A two-pole circuit breaker has a cross shaft that must be turned by a falling cradle in either pole and must then push down the latch plate in the other, which takes one cam per pole, or 600,000 a year. The shaft end is 4 mm in diameter with a rear-facing flat 1.2 mm from its axis and 2.9 mm long, starts 0.15 mm off the cavity wall and turns 8 degrees. From that axis, the latch plate's top lies 5.5 mm down and is free to be pressed around 12 mm behind, its edge 0.8 mm from the wall; the cradle's 2.5 mm pin, ending 0.5 mm from the wall, sweeps back from 3.3 mm behind and 6.0 mm up to 12.5 mm behind and 3.8 mm up, where the housing stops the cradle, and pushes with up to 7.5 N (13.2 N × 11.5 / 20.3); yoke hooks stand 3.5 mm below and a ledge 17.5 mm behind.

Two contacts matter here: the pin drives the cam, and the cam drives the latch plate. Both lie in one plane beside the wall, so the cam is a flat profile 2.9 mm thick, injection-moulded in glass-filled PBT. Having no handed features, it fits either pole.

The toe is rounded to 1.2 mm and sits 12.4 mm behind the shaft, 0.08 mm clear of the latch plate at rest. Turning 8 degrees lowers it by 1.7 mm (12.4 × sin 8°).

The pin meets a ramp on top of the arm. When the cam has turned fully, the ramp stands at 45 degrees and is still 0.05 mm clear of the pin's end position. The housing therefore takes the cradle's final blow, and the shaft does not.

The D-shaped bore is 0.01 mm tighter all round than the shaft, because any play there would be lost from the toe's travel. The 6.4 mm hub clears the yoke hooks by 0.3 mm.

The model, in CadQuery:

```python
"""Trip cam. Its toe presses the latch plate down; a falling cradle's pin strikes its ramp.

X runs to the rear and Y up; the shaft's axis stands at SHAFT, not at the origin.
"""

from math import atan2, cos, degrees, dist, radians, sin, sqrt
import cadquery as cq

PIVOT = (31.5, 98)  # the cradle turns on the sleeve of the top rivet
TRIP_ANGLE = 20
TRIP_PIN = (20.8, 73)
PIN_D = 2.5
LATCH_Z = 61.5
SHAFT = (17.5, 67)
SHAFT_D = 4
SHAFT_FLAT = 1.2
SHAFT_TURN = 8
CAM_T = 2.9


def polar(origin, length, angle):
    return origin[0] + length * cos(radians(angle)), origin[1] + length * sin(radians(angle))


def bearing(start, end):
    return degrees(atan2(end[1] - start[1], end[0] - start[0]))


def turned(point, centre, angle):
    return polar(centre, dist(centre, point), bearing(centre, point) + angle)


def plate(points, thickness, radius=0):
    """A polygonal plate with rounded corners; a third number gives a corner its own radius."""
    body = cq.Workplane("XY").polyline([p[:2] for p in points]).close().extrude(thickness)
    for u, v, *own in points:
        if r := (own or [radius])[0]:
            body = body.edges(cq.selectors.NearestToPointSelector((u, v, thickness / 2))).fillet(r)
    return body


def shaft(length, play=0):
    r = SHAFT_D / 2 + play
    flat = SHAFT_FLAT + play
    half = sqrt(r**2 - flat**2)
    return (
        cq.Workplane("XY", origin=(*SHAFT, 0))
        .moveTo(flat, -half)
        .threePointArc((-r, 0), (flat, half))
        .close()
        .extrude(length)
    )


struck = polar(turned(TRIP_PIN, PIVOT, TRIP_ANGLE), PIN_D / 2 + 0.05, -45)
ramp = [turned(polar(struck, run, 45), SHAFT, SHAFT_TURN) for run in (2, -3)]  # the housing, not the shaft, stops the cradle

hub = cq.Workplane("XY", origin=(*SHAFT, 0)).circle(6.4 / 2).extrude(CAM_T)
arm = plate(
    [(SHAFT[0], SHAFT[1] - 3), (27, 64), (30, LATCH_Z - 0.52, 1.2), (33.2, 65), (33.2, 72), ramp[0], ramp[1],
     (SHAFT[0], SHAFT[1] + 2.5)],
    CAM_T,
    0.5,
)

result = hub.union(arm).cut(shaft(CAM_T, -0.01))
```
